The carrier is the plate on which iron, wire feeder and electronics of a soldering head meet. Datum: the axis of the head's column, at the plate's underside; Y points back.

Requirements:
- Fit round the 24.97 mm column and lie on a clamp with M4 threads at X ±12, Y 15, into which the screws may reach 7 mm.
- Behind, at Y 34, a 10 mm plate with the iron (together about 1.1 kg) bolts on with M5 × 20 screws at X ±12, 7.5 mm up.
- To the right, a 15 mm round post with the feeder and spool (about 1 kg) stands at X 58, Y 0. An M4 screw passes through it 7.5 mm up.
- A 3 mm strap lies on top, with M3 screws at X ±5, Y 27.
- The iron leans past on the left, so stay within 35 mm there.
- Make 40 a year.

Everything bolts to this plate from a different side, so it is one 15 mm thick milling in 6061. The thickness lets the screws on the clamp sink 6 mm and still bear on 9 mm, and gives the M5 threads in the rear edge room above and below.

The rear edge is 51 mm wide at Y 34 and carries the iron's plate on two M5 threads, 11.5 mm deep. They end nearly 4 mm short of the recesses for the screw heads in front of them, and the points of their tap drills 1.4 mm short.

To the right, a 24 mm wide arm reaches out to X 55. Its end is hollowed to the post's 15 mm round, so a single M4 screw draws the post into a cradle that keeps it upright. The 25 mm bore locates the plate on the column. The left edge stays at 25 mm, and the inside corners have the cutter's 6.5 mm radius.

The part in CadQuery (millimetres):

```python
"""Carrier."""

from math import radians, tan
import cadquery as cq

METRIC = {2: (0.4, 2.4, 4.3), 2.5: (0.45, 2.9, 5), 3: (0.5, 3.4, 6), 4: (0.7, 4.5, 7.5), 5: (0.8, 5.5, 10), 6: (1, 6.6, 11), 8: (1.25, 9, 15)}
LEAD = 0.4  # lead-in of bores and shaft ends
MILL_R = 6.5  # inside corner of a milled outline
STEM_D = 25
CARRIER_T = 15
CARRIER_BOLTS, BACK_BOLT_X, STRAP_BOLTS = [(-12, 15), (12, 15)], 12, [(-5, 27), (5, 27)]
POST_X = 58
POST_D = 15
BACK_Y = 34
UP = (0, 0, 1)
RIGHT = (1, 0, 0)
BACK = (0, 1, 0)
BOTH = (-1, 1)


def tap(body, places, out, size, depth):
    pitch = METRIC[size][0]
    r, core_r, end = size / 2, (size - pitch) / 2, depth + 2 * pitch
    cutter = (
        cq.Workplane("XZ")
        .polyline([(0, 0), (r, 0), (r, -depth), (core_r, -depth), (core_r, -end), (0, -end - core_r / tan(radians(70)))])
        .close()
        .revolve(360, (0, 0, 0), (0, 1, 0))
        .val()
    )
    for p in places:
        body = body.cut(cq.Workplane(obj=cutter.moved(cq.Location(cq.Plane(origin=p, normal=out)))))
    return body


carrier = (
    cq.Workplane("XY")
    .polyline([(-25, BACK_Y), (-25, -16), (-14, -24), (14, -24), (26, -12), (55, -12), (55, 12), (38, 12), (26, 24), (26, BACK_Y)])
    .close()
    .extrude(CARRIER_T)
    .edges("|Z")
    .edges(cq.selectors.BoxSelector((25, -13, 0), (39, 25, CARRIER_T)))
    .fillet(MILL_R)
    .faces(">Z")
    .workplane(origin=(0, 0, CARRIER_T))
    .hole(STEM_D)
    .faces(">Z")
    .edges("%CIRCLE")
    .edges(cq.selectors.RadiusNthSelector(-1))
    .chamfer(LEAD)
    .cut(cq.Workplane("XY").center(POST_X, 0).circle(POST_D / 2).extrude(CARRIER_T))
    .faces(">Z")
    .workplane(origin=(0, 0, CARRIER_T))
    .pushPoints(CARRIER_BOLTS)
    .cboreHole(METRIC[4][1], METRIC[4][2], 6)
)
carrier = tap(carrier, [(x, y, CARRIER_T) for x, y in STRAP_BOLTS], UP, 3, 7)
carrier = tap(carrier, [(s * BACK_BOLT_X, BACK_Y, CARRIER_T / 2) for s in BOTH], BACK, 5, 11.5)
carrier = tap(carrier, [(POST_X - POST_D / 2 + 1, 0, CARRIER_T / 2)], RIGHT, 4, 10)

result = carrier
```
